We need 20,000 covers a year for the terminal opening of a 400 V fan drive, which the installer opens and must close again to IP55 in damp air at -25 to +40 °C. Sizes are in mm, with x from the motor axis toward the cable glands and heights from the housing's ledge, on which a 3 mm foam gasket, notched 7.4 wide from its outer edge around each screw, is to be squeezed to 2 mm and four M4 threads, 11 deep, lie at 13/±44 and 62/±44. The cover fills a pocket that starts at x 6.5, is 117 wide there and spreads 15° on each side, and it continues the housing's outside: a wall of about 81 radius up to 7.5 high, a slope to 67.5 radius at 9.5, a flat top at 13, and gland faces at x 69.5, or 76.5 over the middle 27.

The cover has to press foam evenly and follow a stepped outline, over mains terminals. Die-cast aluminium A380 gives the shape in one piece, is stiff between the screws, and is earthed through them. At 20,000 a year the die pays.

The top is 3 mm thick and the inside is hollowed 8 mm deep, which leaves extra room for the cable cores.

Around each screw a 7 mm stop reaches 2 mm below the lid and lands on the ledge. However hard the installer tightens, the 3 mm foam ends at 2 mm, a third squeezed.

The screw heads sit in 9.5 mm pockets. Their seats are 10 mm above the ledge at the inner pair and 6 mm at the outer pair, where the outside slopes down. M4 x 16 screws then enter 6 and 10 mm of the 11 mm threads. A closed outer pocket would leave a rim only 0.4 mm thick toward the outside wall, which would run out to a sharp edge 1 mm above the seat and not cast cleanly. These two pockets are therefore open outward through the wall, over their full width of 9 mm.

Hollow, pockets and edges all taper along one axis, so the die needs no slides. The top has a field sunk 0.5 mm.

The part in FreeCAD (millimetres):

```python
"""Terminal lid. The housing's ledge lies at z = 72."""

import math
import FreeCAD as App
import Part
from FreeCAD import Vector

face_z = 25
case_r, case_top, crown_r, shoulder_z, wall = 82, 85, 66, 81.5, 3
bay_z, flat_x, pad_x, pad_half = 37, 69.5, 76.5, 13.5
lid_x = 7
lid_half = 58
lid_splay = 15
ledge_z = 72
lid_screws = [(x, side * y, z) for x, y, z in ((13, 44, 82), (62, 44, 78)) for side in (1, -1)]
name_field = (16.5, 26, -40.5, 40.5, 1.5)
gasket_gap = 2
lid_z = ledge_z + gasket_gap


def outline(*corners, inset=0):
    """A closed outline, drawn in by inset; a third number rounds that corner."""
    area = sum(a[0] * b[1] - a[1] * b[0] for a, b in zip(corners, corners[1:] + corners[:1]))
    corners = corners[::1 if area > 0 else -1]
    points = [Vector(c[0], c[1], 0) for c in corners]
    bends = []
    for i, corner in enumerate(corners):
        u = (points[i] - points[i - 1]).normalize()
        v = (points[(i + 1) % len(points)] - points[i]).normalize()
        inward = Vector(-u.y, u.x, 0)
        turn = math.atan2(u.cross(v).z, u.dot(v))
        slope = math.tan(turn / 2)
        tip = points[i] + inward * inset - u * (inset * slope)
        if len(corner) == 3:
            radius = math.copysign(corner[2], turn) - inset  # negative in a hollow corner
            start = tip - u * (radius * slope)
            end = tip + v * (radius * slope)
            centre = start + inward * radius
            middle = centre + (tip - centre).normalize() * abs(radius)
            bends.append((start, middle, end))
        else:
            bends.append((tip,))
    edges = []
    for bend, following in zip(bends, bends[1:] + bends[:1]):
        if len(bend) == 3:
            edges.append(Part.Arc(*bend).toShape())
        edges.append(Part.LineSegment(bend[-1], following[0]).toShape())
    return Part.Wire(edges)


def box_plan(x0, x1, y0, y1, radius):
    return [(x0, y0, radius), (x1, y0, radius), (x1, y1, radius), (x0, y1, radius)]


def turned(*corners):
    """An outline of (r, z), revolved about z."""
    profile = outline(*corners).rotated(Vector(0, 0, 0), Vector(1, 0, 0), 90)
    return Part.Face(profile).revolve(Vector(0, 0, 0), Vector(0, 0, 1), 360)


def drafted(plan, z0, z1, draft=0):
    """A plan at z0, drawn to z1 and narrowing on the way."""
    inset = abs(z1 - z0) * math.tan(math.radians(draft))
    first = outline(*plan).translated(Vector(0, 0, z0))
    last = outline(*plan, inset=inset).translated(Vector(0, 0, z1))
    return Part.makeLoft([first, last], True, True)


def post(d, z0, z1, draft=0):
    """A round boss or hole, d across at z0."""
    return turned((0, z0), (d / 2, z0), (d / 2 - abs(z1 - z0) * math.tan(math.radians(draft)), z1), (0, z1))


def flats(inset=0):
    """What lies outside the three stepped gland faces."""
    half = [(pad_x - inset, pad_half - inset / 2, 1.5), (flat_x - inset, pad_half + 2.5 - inset / 2, 1.5), (flat_x - inset, 70), (110, 70)]
    return half + [(x, -y, *r) for x, y, *r in half[::-1]]


def lid_wedge(grow=0):
    half = [(lid_x - grow, lid_half + grow * 0.8, 4), (110, lid_half + grow * 0.8 + (110 - lid_x + grow) * math.tan(math.radians(lid_splay)))]
    return half + [(x, -y, *r) for x, y, *r in half[::-1]]


def case_outside():
    """The outer form that housing and lid share."""
    body = turned((0, face_z), (case_r, face_z), (case_r - 1.2, shoulder_z - 2, 2), (crown_r + 1.5, shoulder_z, 1), (crown_r, case_top, 1.5), (0, case_top))
    return body.cut(drafted(flats(), case_top, bay_z, 1))


def case_inside():
    return turned((0, face_z), (case_r - wall, face_z), (case_r - wall - 1.3, shoulder_z - 1.7 - wall, 1.5), (crown_r - 1, shoulder_z - wall, 1.5), (crown_r - 3, case_top - wall, 1.5), (0, case_top - wall))


def lid_hollow():
    hollow = case_inside().common(drafted(lid_wedge(-wall - 0.5), lid_z, case_top, 3))
    hollow = hollow.cut(drafted(flats(wall + 0.5), case_top, lid_z, 3))
    for x, y, z in lid_screws:
        hollow = hollow.cut(post(14, case_top, lid_z, 3).translated(Vector(x, y, 0)))
    return hollow


part = case_outside().common(drafted(lid_wedge(), lid_z, case_top + 1, 1.5))
part = part.cut(lid_hollow())
part = part.cut(drafted(box_plan(*name_field), case_top, case_top - 0.5, 15))
for x, y, z in lid_screws:
    at = Vector(x, y, 0)
    part = part.fuse(post(7, lid_z, ledge_z, 5).translated(at)).removeSplitter()  # stops the squeeze of the gasket
    pocket = post(9.5, case_top, z, 3)
    if x > 40:  # the outer pair is open through the outside wall, where a rim would be too thin to cast
        pocket = drafted(box_plan(-4.75, 12, -4.75, 4.75, 4.5), case_top, z, 3).rotated(Vector(0, 0, 0), Vector(0, 0, 1), math.degrees(math.atan2(y, x)))
    for hole in (pocket, post(5.2, z, lid_z, 2), post(4.6, lid_z, ledge_z, 0)):
        part = part.cut(hole.translated(at))

result = part.removeSplitter()
Part.show(result)
```
